This sleeve stands on a zinc hand crank and guides the spring-loaded needle that stops it. Datum: the crank's inner face, measured outward.

- Crank: 12 mm reamed hole, 10 mm deep. The joint is permanent.
- Needle: 8.95 mm guide, ending at 13 mm when seated; then a 7 mm shoulder, ending at 32 mm; then a 5.98 mm stem, which goes on to the grip.
- The needle must stop after 12 mm of pull.
- Spring: 8.6 mm outside, fitted length 31 mm, on the end of the guide.
- Grip: slides outside on a 14 mm bore, and its floor comes to rest at 47 mm.
- A 3 mm pin in the grip, at 37 mm, reaches to 5.4 mm from the axis. It must stop the grip turning when seated, and let it turn or park when pulled right out.
- Pull up to 10 N, by hand; 2,000 a year.

Every feature lies on one axis except a slot, so the sleeve is turned from 11SMnPb30 bar, milled once and blackened.

The shank is knurled to 12.06 mm and pressed into the crank, where the ridges bite into the zinc. A shoulder above it sets the depth. The outside is 13.9 mm, an easy slide for the grip.

A 9 mm bore guides the needle and holds the spring. It ends at 44 mm, exactly the spring's 31 mm beyond the guide. That end wall, 3 mm thick with a 6.1 mm hole, does three jobs. It backs the spring, guides the stem, and stops the needle's shoulder after 44 − 32 = 12 mm.

A slot 3.2 mm wide runs in from the outer end for the grip's pin. At full pull the pin's lower edge is at 47.5 mm, 0.5 mm beyond the sleeve. The grip can then turn, and the pin rests on the end to hold the needle out.

CAD program (FreeCAD, mm):

```python
"""Plunger sleeve. Z runs outward along its axis; the crank's inner face, the brief's datum, is at z = 75."""

import FreeCAD as App
import Part
from FreeCAD import Vector

RUN = 0.05
KNURLED = 0.06  # interference of a knurled shank in its reamed hole
CRANK_AT = 75
CRANK_T = 10
CRANK_FACE = CRANK_AT + CRANK_T
SLEEVE_D, SLEEVE_SHANK, SLEEVE_BORE, SLEEVE_FLOOR, SLEEVE_END = 14, 12, 9, 119, 122
STEM_D = 6
GUIDE_AT = 112
GUIDE_SLOT_W, GUIDE_SLOT_AT = 3.2, GUIDE_AT - 0.5  # pulled right out, the pin leaves this slot: the grip revolves, or parks on the sleeve's end

shank_r = (SLEEVE_SHANK + KNURLED) / 2
sleeve_r = SLEEVE_D / 2 - RUN
bore_r = SLEEVE_BORE / 2
stem_r = (STEM_D + 0.1) / 2

# Half section as (radius, z), with the chamfers at both ends
section = [
    (bore_r, CRANK_AT),
    (shank_r - 0.7, CRANK_AT),
    (shank_r, CRANK_AT + 0.7),
    (shank_r, CRANK_FACE),
    (sleeve_r, CRANK_FACE),
    (sleeve_r, SLEEVE_END - 0.3),
    (sleeve_r - 0.3, SLEEVE_END),
    (stem_r, SLEEVE_END),
    (stem_r, SLEEVE_FLOOR),
    (bore_r, SLEEVE_FLOOR),
]
points = [Vector(r, 0, z) for r, z in section]
profile = Part.Face(Part.makePolygon(points + points[:1]))
sleeve = profile.revolve(Vector(0, 0, 0), Vector(0, 0, 1), 360)

# Guide slot through the +Y wall, round at the bottom and open at the end
slot_r = GUIDE_SLOT_W / 2
slot_y = bore_r - 0.5
slot_top = SLEEVE_END + 1
a = Vector(-slot_r, slot_y, slot_top)
b = Vector(-slot_r, slot_y, GUIDE_SLOT_AT)
c = Vector(slot_r, slot_y, GUIDE_SLOT_AT)
d = Vector(slot_r, slot_y, slot_top)
bottom = Vector(0, slot_y, GUIDE_SLOT_AT - slot_r)
outline = Part.Wire([
    Part.LineSegment(a, b).toShape(),
    Part.Arc(b, bottom, c).toShape(),
    Part.LineSegment(c, d).toShape(),
    Part.LineSegment(d, a).toShape(),
])
slot = Part.Face(outline).extrude(Vector(0, SLEEVE_D, 0))

result = sleeve.cut(slot)
Part.show(result)
```
